The liquid of a spraying drone leaves through the tank's flat underside. The tank is HDPE with a 3 mm wall and a 25 mm hole there. I need the threaded neck for that hole, joined to the tank for good and tight. Take the tank's outer face as datum and measure downward.

A hand-turned cap, 41 mm across, screws on with a 30 x 2 mm thread that begins 6.8 mm down. Its rim stops at 3.8 mm and squeezes a 2 mm rubber ring, 35 mm outside and 28.6 inside, to about 1.8 mm. A cup strainer lies in the cap. Its rim, 22.4 to 27.4 mm across, is at 17.2 mm and mustn't float up. The pump draws up to 5 L/min. Farm chemicals, cap off daily. 200 a year.

To weld to an HDPE tank the neck must be HDPE too. I spin-weld it, so every surface is round and it can be turned from bar, which suits 200 a year. A pilot of 24.8 mm centres it in the hole through the full 3 mm wall. The weld is under a 41.3 mm flange, 2 mm thick, whose other face is the seat for the rubber ring.

Next to the flange a groove, 27.3 mm across and 3.15 mm wide, gives the ring room and lets the threading tool run out. The 30 x 2 thread follows. About 6.4 mm of it engages the cap, three turns, enough for a hand-tight joint under some 0.2 m of liquid. A plain nose leads the cap on straight.

The neck ends at 17 mm, 0.2 mm above the strainer's rim, so the strainer can't float. The bore is 21 mm: 5 L/min passes at about 0.24 m/s, and the wall at the groove is still 3.15 mm.

The model, in CadQuery:

```python
"""Outlet neck."""

import cadquery as cq

TANK_WALL = 3
FLANGE_T = 2
NECK_NOSE = 2.5
OUTLET_D = 30
OUTLET_L = 17
OUTLET_HOLE = 25
OUTLET_BORE = 21
OUTLET_RELIEF = 27.3
OUTLET_RELIEF_W = 3.15
OUTLET_CAP_D = 41.275


def stepped(*points):
    """A turned outline, as diameters and heights from one end of the axis to the other."""
    outline = [(0, points[0][1]), *[(d / 2, z) for d, z in points], (0, points[-1][1])]
    return cq.Workplane("XZ").polyline(outline).close()


OUTLET_NECK_SIZES = (OUTLET_D, OUTLET_L, OUTLET_CAP_D, OUTLET_HOLE - 0.2, OUTLET_BORE, OUTLET_RELIEF, OUTLET_RELIEF_W)


def neck(d, high, flange, pilot, bore, relief, relief_w):
    """A threaded neck whose flange is spin-welded to the tank's wall at z = 0."""
    return (
        stepped((pilot, -TANK_WALL), (pilot, 0), (flange, 0), (flange, FLANGE_T), (relief, FLANGE_T), (relief, FLANGE_T + relief_w), (d, FLANGE_T + relief_w),
                (d, high - NECK_NOSE - (d - relief) / 2), (relief, high - NECK_NOSE), (relief, high))
        .revolve(360, (0, 0), (0, 1))
        .faces(">Z").workplane()
        .hole(bore)
    )


result = neck(*OUTLET_NECK_SIZES)
```
